Background: a relay antenna sits in a ten-sided drum that is open at the rear. A cover is needed there, which also fixes the antenna's rear end and lets its cable out.

Datum: centre of the drum's rear rim; z points out of the drum, y up, x to the right as seen from behind.

- Drum: 60 mm across flats, wall 1.6 mm, with flats at top and bottom.
- Antenna: its rear end is 36 mm across and stands at z 5.4, with two M2 threads 5 mm deep at (14, 0) and (-14, 0). It pulls the cover against the drum.
- Cable: 1.2 mm thick, leaving at (-16, 7). The gap round it is potted.
- The cover must not turn on the drum, and must let radio signals pass.
- Used in rain and sun; 1,000 a year.

The antenna's end stands 5.4 mm outside the rim, so the cover has to be a shallow cup. I mould it in unfilled ASA, which passes the signal and bears sunlight.

It starts with the drum's own ten-sided outline, 60 mm across flats, and tapers to 50 mm at its outer face, 7.3 mm out. That face is 1.6 mm thick, so its inside stands at 5.7 mm, 0.3 mm clear of the antenna. Two 2.2 mm holes take the screws, which pull the cover onto the rim and take up the gap by bending the face slightly. They need that gap: a cover 7 mm high touches the antenna at nominal size, so an antenna that stands 0.1 mm too far out keeps it 0.1 mm off the rim, loose on the drum.

A ten-sided lip reaches 1.5 mm into the drum with 0.15 mm of play on each side. Being ten-sided, it centres the cover and keeps it from turning. Inside corners are rounded with R0.8, half the wall. The cable's hole is 3 mm wide, which leaves room for the potting round a 1.2 mm cable.

The model, in CadQuery:

```python
"""Drum back."""

import math

import cadquery as cq


def pairs(*points):
    """Each point and its twin across the centre plane."""
    return [(side * p[0], *p[1:]) for p in points for side in (1, -1)]


WALL = 1.6
CORNER_R = WALL / 2
DRUM_FLATS = 60
DRUM_SIDES = 10
BACK_SCREWS, BACK_H, FEED_AT = pairs((14, 0)), 7.3, (16, 7)  # the height leaves 0.3 at the antenna, for the screws to take up


def over_corners(flats):
    """The drum's size over its corners, from that over its flats."""
    return flats / math.cos(math.pi / DRUM_SIDES)


def drum_back_room():
    return (
        cq.Workplane("XY", origin=(0, 0, -1.5))
        .polygon(DRUM_SIDES, over_corners(DRUM_FLATS - 2 * 2.9))
        .workplane(offset=2)
        .polygon(DRUM_SIDES, over_corners(DRUM_FLATS - 2 * 3))
        .workplane(offset=BACK_H - WALL - 0.5)
        .polygon(DRUM_SIDES, over_corners(DRUM_FLATS - 2 * 6))
        .loft(ruled=True)
        .edges("not <Z")
        .fillet(CORNER_R)
    )


back = (
    cq.Workplane("XY")
    .polygon(DRUM_SIDES, over_corners(DRUM_FLATS))
    .workplane(offset=1.2)
    .polygon(DRUM_SIDES, over_corners(DRUM_FLATS - 2 * 0.03))
    .workplane(offset=BACK_H - 1.2)
    .polygon(DRUM_SIDES, over_corners(DRUM_FLATS - 2 * 5))
    .loft(ruled=True)
)
rim = (
    cq.Workplane("XY")
    .polygon(DRUM_SIDES, over_corners(DRUM_FLATS - 2 * (WALL + 0.15)))
    .extrude(-1.5)
)
back = back.union(rim).cut(drum_back_room())
back = back.faces(">Z").workplane(origin=(0, 0, 0)).pushPoints(BACK_SCREWS).hole(2 * 1.1)
back = back.faces(">Z").workplane(origin=(0, 0, 0)).pushPoints([(-FEED_AT[0], FEED_AT[1])]).hole(2 * 1.5)

result = back
```
